Flat 1.2 mm aluminium sides make up a drone's rear fuselage, and large openings in its top weaken them. Two of these members stiffen each side lengthwise, and each may have to carry 3.5 kN of push or pull from the tail. The skin has a straight row of 29 holes for 3.2 mm rivets at 60.2 mm pitch; along an access cover the upper members take 4.2 mm tapping screws in the same row. Measured from the middle hole, a hatch stud sits 80.3 mm forward on the upper members and needs an M4 clinch nut with a 5.4 mm shank. The frames that they cross stand up to 703 mm apart and have notches 18 mm high, reaching 16 mm in from the skin. All four should be interchangeable: 8,000 a year.

A channel on its side suits a flat skin: one flange takes the rivets, the web stands inward, and the second flange lies parallel to the skin and stiffens it most. I use 15 × 15 × 15 × 1.5 mm in 6061-T6, which passes the frame notches with about 1 mm to spare inward. The 12 mm between the flanges lets a 6 mm bucking bar in behind the rivets.

Its section is 63 mm², or 55 mm² through its largest hole, the one for the stud's nut. At 3.5 kN that is 64 MPa, well under the yield of about 240 MPa, so the channel bears the pull.

The push is what calls for the second flange. Taken as pinned at frames 703 mm apart, a plain 15 × 15 × 1.5 mm angle and a 30 mm strip of skin have a second moment of 1,385 mm⁴ and buckle at π² × 69,000 × 1,385 / 703² = 1.9 kN, little more than half of the 3.5 kN. The channel has 3,780 mm⁴ with the same strip and holds 5.2 kN, for 93 g more apiece.

The row of holes runs down the middle of the outer flange, 7.5 mm from each edge, which is more than two rivet diameters. All are 3.3 mm, since that fits the rivets and is also the pilot for the tapping screws. The 5.4 mm hole for the stud's nut falls 20 mm from the nearest rivet hole.

Every piece gets that hole, although only the upper pair uses it. One length of 1,706 mm and one drilling jig then serve all four places, with the channel open upward on the left side and downward on the right, and it needs only a saw and a drill.

The part in FreeCAD (millimetres):

```python
"""Longeron."""

import math
import FreeCAD as App
import Part
from FreeCAD import Vector

HULL_R = 178
STERN_X, STERN_HALF = 140, 13
TANK_X0 = 2190
FRAME_THICK = 1.5
LONGERON_X = 468
LONGERON_LEG = 15
LONGERON_PITCH = 60
LONGERON_HOLES = 29
STUD_X = 1388
SIDE_SLOPE = (HULL_R - STERN_HALF) / (TANK_X0 - STERN_X)

RIVET_HOLE = 3.3
LONGERON_STEP = LONGERON_PITCH * math.hypot(1, SIDE_SLOPE)
LONGERON_RIVETS = [(k - (LONGERON_HOLES - 1) / 2) * LONGERON_STEP for k in range(LONGERON_HOLES)]
LONGERON_HALF, LONGERON_MIDDLE = round(LONGERON_RIVETS[-1] + 10), LONGERON_X + LONGERON_PITCH * (LONGERON_HOLES - 1) / 2


def channel_section(leg, wall, x):
    inner = leg - wall
    points = [(0, 0), (leg, 0), (leg, wall), (wall, wall), (wall, inner), (leg, inner), (leg, leg), (0, leg)]
    corners = [Vector(x, y, z) for y, z in points]
    return Part.Face(Part.makePolygon(corners + corners[:1]))


def make_longeron():
    """A second flange, parallel to the skin, makes the angle a channel and keeps it from buckling between the frames."""
    channel = channel_section(LONGERON_LEG, FRAME_THICK, -LONGERON_HALF).extrude(Vector(2 * LONGERON_HALF, 0, 0))
    # holes: place along the angle, and diameter
    holes = [*[(x, RIVET_HOLE) for x in LONGERON_RIVETS], ((STUD_X - LONGERON_MIDDLE) * math.hypot(1, SIDE_SLOPE), 5.4)]
    return channel.cut([Part.makeCylinder(d / 2, FRAME_THICK + 2, Vector(x, LONGERON_LEG / 2, -1)) for x, d in holes])


result = make_longeron()
Part.show(result)
```
